Closes the lower end of a gripper's air cylinder and can be taken out for service. Datum: the housing's base, z into the cylinder.
- Seat: 34 mm bore up to z 7.8, then a cone that narrows by 20 degrees a side to 32 mm.
- Retaining ring, 34 x 1.5, in a groove from z 2.6 to 4.2. Its lugs reach in to a radius of 11.9 mm. The cap must yield inwards a little while the ring springs in.
- O-ring: 31 x 1.5.
- Air for the lower chamber passes a 0.7 mm throttle and enters through a 1.7 mm hole in the wall, centred at z 8. The O-ring must stay below this hole, and the cap may not shut it.
- Pressure: 8 bar, or 726 N on the seat's area.
- The piston stops on the cap at z 8, with up to 580 N. A screw head, 7.6 mm wide and 2.2 mm high, stands out below it.
- Nothing may stand out of the base.
- 1,500 a year.

The ring fixes the cap's lower shoulder at z 4.1 and the piston fixes its top at z 8. The 3.9 mm between them hold the O-ring groove, 2 mm wide and 31.6 mm in diameter. In the 34 mm seat that leaves 1.2 mm for the 1.5 mm cord, a squeeze of 20 percent. The groove ends at z 6.9, 0.25 mm below the air hole. The rim covers the lower half of that hole; the upper half, 1.1 mm², is still about three times the throttle's 0.38 mm².

The rim is 33.9 mm in diameter. Pushed inwards, its chamfered upper edge meets the cone after about 0.2 mm, which is enough room for the ring to spring into its groove.

Below the shoulder a boss 20 mm in diameter clears the ring's lugs by 1.9 mm and ends 0.5 mm inside the base. A recess in the top, 10 mm wide and 1.7 mm deep with a drill's point below, takes the piston's screw head.

It is turned from 6061-T6 bar and anodised. Rim and groove are cut in one chucking, so that the O-ring is squeezed evenly.

The part in CadQuery (millimetres):

```python
"""End cap."""

from math import radians, tan
import cadquery as cq

DRILL_POINT = 140
EDGE = 0.3  # broken edges and lead-ins
CAP_SEAT_D = 34
CLIP_GROOVE_Z = 2.6
CLIP_T = 1.5
CAP_D, CAP_BOSS_D = CAP_SEAT_D - 0.1, 20
CAP_BOSS_Z, CAP_TOP = 0.5, 8  # pushed in, it stops on the bore's cone 0.2 higher: room for the retaining ring to spring in
CAP_GROOVE_D = 31.6
CAP_GROOVE_Z = 4.9
CAP_GROOVE_W = 2
CAP_FLANGE_Z = CLIP_GROOVE_Z + CLIP_T
CAP_RECESS_D, CAP_RECESS_DEPTH = 10, 1.7  # clears the head of the piston screw


def point_length(d):
    return d / 2 / tan(radians(DRILL_POINT / 2))


def section(outline):
    """The half section of a round piece, from (diameter, z) corners."""
    return cq.Workplane("XZ").polyline([(d / 2, z) for d, z in outline]).close()


groove_top = CAP_GROOVE_Z + CAP_GROOVE_W
cap = section([
    (0, CAP_BOSS_Z), (CAP_BOSS_D - 2 * EDGE, CAP_BOSS_Z), (CAP_BOSS_D, CAP_BOSS_Z + EDGE), (CAP_BOSS_D, CAP_FLANGE_Z),
    (CAP_D, CAP_FLANGE_Z), (CAP_D, CAP_GROOVE_Z), (CAP_GROOVE_D, CAP_GROOVE_Z), (CAP_GROOVE_D, groove_top), (CAP_D, groove_top),
    (CAP_D, CAP_TOP - EDGE), (CAP_D - 2 * EDGE, CAP_TOP), (0, CAP_TOP)]).revolve(360, (0, 0), (0, 1))

recess_floor = CAP_TOP - CAP_RECESS_DEPTH
recess = section([
    (0, CAP_TOP), (CAP_RECESS_D, CAP_TOP), (CAP_RECESS_D, recess_floor),
    (0, recess_floor - point_length(CAP_RECESS_D))]).revolve(360, (0, 0), (0, 1))

result = cap.cut(recess)
```
